Job: the fixed plate of a small slipping clutch, turning with its shaft and backing a cork pad. Measure from the shaft's collar, z = 0, with the pad on the far side.

The shaft is 4.99 mm with a flat 1.8 mm from its axis. The collar is 6.4 mm in diameter. The pad's near face is at z = 2. It is an octagon 22.6 mm across flats with an 11 mm hole, sitting in a pocket of the spur gear that is 22.9 mm across flats. The pocket's rim stands 0.2 mm past the pad toward us, and more as the pad wears. A gearbox nose ends at z = -1.

Springs clamp the stack with 39 N. This face carries 0.12 N m and gets warm when the clutch slips. 30,000 a year, please.

The plate must be flat, carry heat away from the cork and key onto a D-shaped shaft. Die-cast zinc does all three, with the keyed hole cast in.

Its diameter is 22 mm. That covers nearly the whole pad, yet leaves 0.45 mm all round inside the spur's pocket, so the plate can follow the pad in as it wears. A plate wider than 22.9 mm would meet the pocket's rim. The friction ring is then 11 to 22 mm, with a mean radius of 8.25 mm.

Thickness is 2 mm, which fills the space between collar and pad. The hole is 5.1 mm with its flat 1.85 mm from the axis, 0.05 mm free on each. The 6.4 mm collar carries the 39 N on a ring around it at only about 3 N/mm². The outer edge on the collar's side has a 0.6 mm chamfer.

The part in CadQuery (millimetres):

```python
"""Slipper plate."""

import math

import cadquery as cq

SHAFT_D = 5
FLAT = 1.8
PLATE_T = 2
PLATE_D = 22


def flatted_hole(z, depth):
    """Takes the 5 mm shafts by their flat."""
    r = SHAFT_D / 2 + 0.05
    x = FLAT + 0.05
    y = math.sqrt(r**2 - x**2)
    return (
        cq.Workplane("XY", origin=(0, 0, z))
        .moveTo(x, -y)
        .threePointArc((-r, 0), (x, y))
        .close()
        .extrude(depth)
    )


plate = (
    cq.Workplane("XY")
    .circle(PLATE_D / 2)
    .extrude(PLATE_T)
    .faces("<Z")
    .edges()
    .chamfer(0.6)
    .cut(flatted_hole(0, PLATE_T))
)

result = plate
```
